A robot joint's cables run through its middle. We need the tube that shields them from the spinning parts and also brings the output's rotation back to an encoder. The joint's torque takes another path.

z = 0 is the output face, positive into the drive.

- Output bearing: a 40 mm recess, 3 mm deep from z = 0, with three M3 threads on a 30 mm circle in its floor.
- Driven link: a 40 mm bore in front of z = 0, to be centred by this part.
- Lip seal 20 x 26 x 4, at z = 33.5 to 37.5, turning round the tube at 2,500 rpm in gear grease.
- Motor shaft: a 21 mm bore from z = 38.5 to 132.5.
- Encoder ring: a 19 mm bore from z = 133 to 136. It is fitted last, over the end.
- Cable liner inside: 15.9 mm outside diameter.

The seal has to slide on over the rear end unharmed. Two per robot, 3,000 a year.

Seal and motor shaft leave room for a tube of 20 mm outside, and the liner asks for a 16 mm bore. The wall is 2 mm, which is ample without joint torque, and the tube runs 0.5 mm clear of the motor shaft.

The seal's lip rubs at π × 20 mm × 2,500 rpm = 2.6 m/s. That needs a hard, smooth track, so the material is 42CrMo4, turned, then hardened and ground where the lip runs.

A flange 39.97 mm across and 6 mm thick sits at the front. Half of it lies in the bearing's recess and half stands out into the link's bore, so one diameter centres both. Three countersunk M3 screws hold it, so no heads stand out toward the cables.

Behind, the tube steps down to 18.97 mm for the encoder ring, which is bonded on. A cone 2 mm long joins the two diameters and spreads the seal's lip gently as it slides on.

The part in build123d (millimetres):

```python
"""Output shaft 32."""

import math
from types import SimpleNamespace
from typing import NamedTuple
from build123d import *

class Ring(NamedTuple):
    """A circle of screws."""
    count: int
    circle: float
    m: float
    start: float = 0

    @property
    def spots(self):
        return [polar(self.circle / 2, self.start + 360 * k / self.count) for k in range(self.count)]


class Holes(NamedTuple):
    """Like holes in one face, whose z points out of the metal. kind: drill, tap or ream."""
    face: Plane
    spots: list
    d: float
    depth: float
    kind: str = "drill"
    counterbore: tuple = ()
    countersink: float = 0


class Track(NamedTuple):
    """An encoder head and its nonius ring: pole width, pole pairs of the master track, and the distance between the two tracks."""
    head: str
    pole: float
    pairs: int
    spacing: float = 3.6

    @property
    def r(self):
        return self.pairs * self.pole / math.pi - self.spacing / 2


def polar(r, degrees):
    return (r * math.cos(math.radians(degrees)), r * math.sin(math.radians(degrees)))


def below(z, frame=Plane.XY):
    """The face at z that looks down; its y runs the other way."""
    return Plane(frame.offset(z).origin, frame.x_dir, -frame.z_dir)


PITCH = {2.5: 0.45, 3: 0.5, 4: 0.7, 5: 0.8, 6: 1, 8: 0.5, 10: 1.5}  # M8 is a fine thread
CLEAR = {2.5: 2.9, 3: 3.4, 4: 4.5, 5: 5.5, 6: 6.6, 8: 9, 10: 11}
HEAD = {2.5: 4.5, 3: 5.5, 4: 7, 5: 8.5, 6: 10, 10: 16}
SINK = {3: 6.8, 4: 9}
PLAY = 0.03  # a spigot is this much under its bore
FIT = 0.01  # interference of a ball bearing's seat
LEAD = 0.5  # lead-in chamfers
BOARD = 1.6
PILOT_DEPTH = 3
SPIGOT = 1.5
PAD_GAP = 0.65
ENCODER_GAP = 1.5
RING_STEP, RING_SEATS = 1, (3.5, 4)  # each shaft's end is this much thinner, and the hubs of the output and the motor ring are this long
RING_LIP = 0.5  # the output ring stops with this lip on its shaft's end
SEAL_LEAD = 2
GUARD_PLAY = 0.2
CORD, GLAND = 1.5, (1.2, 2)  # an O-ring's thickness, and the radial and axial room for it
WAVE_ROOM = 1.5
SENSOR_LEADS = 270


def drive_size(**given):
    u = SimpleNamespace(**given)
    u.sensor_front = u.bearing_w + 1
    u.ledge = u.sensor_front + u.flange
    u.mount_thread = u.screws["mount"] - u.grip
    u.ledge_back = u.ledge + u.mount_thread + u.mount.m + 1
    u.spline_front = u.ledge + u.flexure + u.sensor_back
    u.gland_front = u.spline_front - SPIGOT - GLAND[1]
    u.spline_back = u.spline_front + u.spline_w
    u.motor_front = u.spline_back + u.flange - 1
    u.sleeve_end = u.motor_front + u.flange
    u.seal_front = u.spline_back + 0.5
    u.front_bearing = u.seal_front + u.seal[2] + 0.5 + WAVE_ROOM
    u.stack_front = u.front_bearing + u.ball[2] + 3
    u.stack_back = u.stack_front + u.stack
    u.rear_wall = u.stack_back + u.end_turns + 1
    u.rear_bearing = u.rear_wall + 2.5
    u.motor_back = u.rear_bearing + u.ball[2]
    u.standoff = u.brake_h + 8
    u.board = u.motor_back + u.standoff
    u.board_top = u.board + BOARD
    u.ring_face = u.board - ENCODER_GAP
    u.output_ring = u.ring_face - RING_SEATS[0]
    u.shaft_back = u.output_ring - 0.5
    u.motor_ring = u.shaft_back - RING_SEATS[1]
    u.cam_back = u.spline_back - 2.5
    u.shaft_front = u.cam_back - u.cam_seat
    u.cam_front = u.shaft_front - 1 - u.tube_seal[2]
    u.sensor_bore = u.cup_d + 3
    u.guard_d = u.sensor_bore - 2 * GUARD_PLAY
    u.gland_d = u.guard_d + 2 * GLAND[0]
    u.o_ring = round(u.gland_d - 2 * CORD)
    u.boss_d = u.bearing_d - 8
    u.recess_d = u.output.circle + HEAD[u.output.m] + 1
    u.throat_d = u.spline_d + 2 * PAD_GAP
    u.journal_d = u.ball[0] + FIT
    u.tube_d = u.tube_seal[0]
    u.liner_d = u.bore - 0.1
    u.flat = u.ball[0] / 2 - 0.6
    u.keepers = Ring(2, u.mount.circle, u.mount.m, 90)
    u.wire_way = polar(u.gear.circle / 2, SENSOR_LEADS)
    return u


BIG = dict(kind="large", flange=5, hub=11, grip=17, pilot_d=40, bore=16, liner_wall=1, ball=(25, 37, 7), seal=(25, 33, 4), tube_seal=(20, 26, 4), rotor_bore=30, wave_thick=0.5,
           end_turns=6, brake_h=14, board_d=84, lead_r=30.5, lead_d=5, tracks=(Track("iC-MU150", 1.5, 32), Track("iC-MU", 1.28, 64)),
           shaft=Ring(3, 30, 3), posts=Ring(4, 65, 3, 45))
LARGE = drive_size(size=32, ratio=120, bearing_d=116, bearing_w=18, race_d=88, cup_d=81, spline_d=100, spline_w=14, flexure=8, web=14, sensor_back=7, stator_d=76, rotor_d=48, stack=30, can_d=83,
                   mount=Ring(12, 108, 4, 15), output=Ring(8, 72, 6, 22.5), gear=Ring(12, 92, 4, 15), cup=Ring(12, 44, 6, 15), cam_seat=12, tie_r=25.5,
                   brake_kind="large", brake_d=64, disc_d=50, brake=Ring(3, 57, 3),
                   screws=dict(mount=25, keeper=16, output=20, gear=30, cup=12, brake=16), **BIG)


def outline(points, plane=Plane.XY):
    """A closed sketch; a point's third number rounds that corner."""
    with BuildSketch(plane) as sketch:
        with BuildLine():
            Polyline([p[:2] for p in points], close=True)
        make_face()
        for x, y, radius in (p for p in points if len(p) == 3):
            fillet(sketch.vertices().sort_by_distance((x, y, 0))[0], radius)
    return sketch.sketch


def turned(points, frame=Plane.XY):
    """The solid that a half section of (radius, z) sweeps about the frame's axis."""
    with BuildPart() as part:
        revolve(outline(points, Plane.XZ), Axis.Z)
    return part.solid().moved(frame.location)


def broken(points):
    """A half section with the corners chamfered that carry a third number."""
    out = []
    for before, p, after in zip(points[-1:] + points[:-1], points, points[1:] + points[:1]):
        for q in (before, after) if len(p) == 3 else ():
            share = p[2] / math.dist(p[:2], q[:2])
            out.append((p[0] + (q[0] - p[0]) * share, p[1] + (q[1] - p[1]) * share))
        out += [p] * (len(p) == 2)
    return out


def pilot_drill(holes):
    """Diameter and full depth of the drill that goes first."""
    if holes.kind == "tap":
        return holes.d - PITCH[holes.d], holes.depth + 2 * PITCH[holes.d]
    return (holes.d - 0.2, holes.depth + 1) if holes.kind == "ream" else (holes.d, holes.depth)


def drill(*sets):
    """Cuts sets of holes into the part being built."""
    for holes in sets:
        d, depth = pilot_drill(holes)
        r = holes.d / 2
        mouth = [(r, 0)]
        if holes.counterbore:
            wide, deep = holes.counterbore
            mouth = [(wide / 2, 0), (wide / 2, -deep), (r, -deep)]
        if holes.countersink:
            mouth = [(holes.countersink / 2, 0), (mouth[0][0], mouth[0][0] - holes.countersink / 2), *mouth[1:]]
        under = [(d / 2, -holes.depth), (d / 2, -depth)] if holes.kind != "drill" else []
        tool = turned([(0, 0), *mouth, (r, -holes.depth), *under, (0, -depth - d / 2 * math.tan(math.radians(20)))])
        add([tool.moved(holes.face.location * Pos(*spot) * Rot(0, 0, 17)) for spot in holes.spots], mode=Mode.SUBTRACT)


def ring_seat_d(shaft_d):
    """The encoder rings are bonded with retaining compound."""
    return shaft_d - RING_STEP - PLAY


def output_shaft_section(u):
    """A cone leads the tube seal's lip from the encoder ring's seat onto the ground tube. The lip's track is hardened, and plunge ground last."""
    bore, pilot, r, seat, end = u.bore / 2, (u.pilot_d - PLAY) / 2, u.tube_d / 2, ring_seat_d(u.tube_d) / 2, u.ring_face - RING_LIP
    return broken([(bore, -PILOT_DEPTH), (pilot, -PILOT_DEPTH, LEAD), (pilot, PILOT_DEPTH, LEAD), (r, PILOT_DEPTH), (r, u.shaft_back - SEAL_LEAD), (seat, u.shaft_back), (seat, end, 0.3), (bore, end)])


def output_shaft_holes(u):
    return [Holes(below(-PILOT_DEPTH), u.shaft.spots, CLEAR[3], 2 * PILOT_DEPTH + 0.5, countersink=SINK[3])]


u = LARGE
section = output_shaft_section(u)
holes = output_shaft_holes(u)

with BuildPart() as part:
    revolve(outline(section, Plane.XZ), Axis.Z)
    drill(*holes)

result = part.part
```
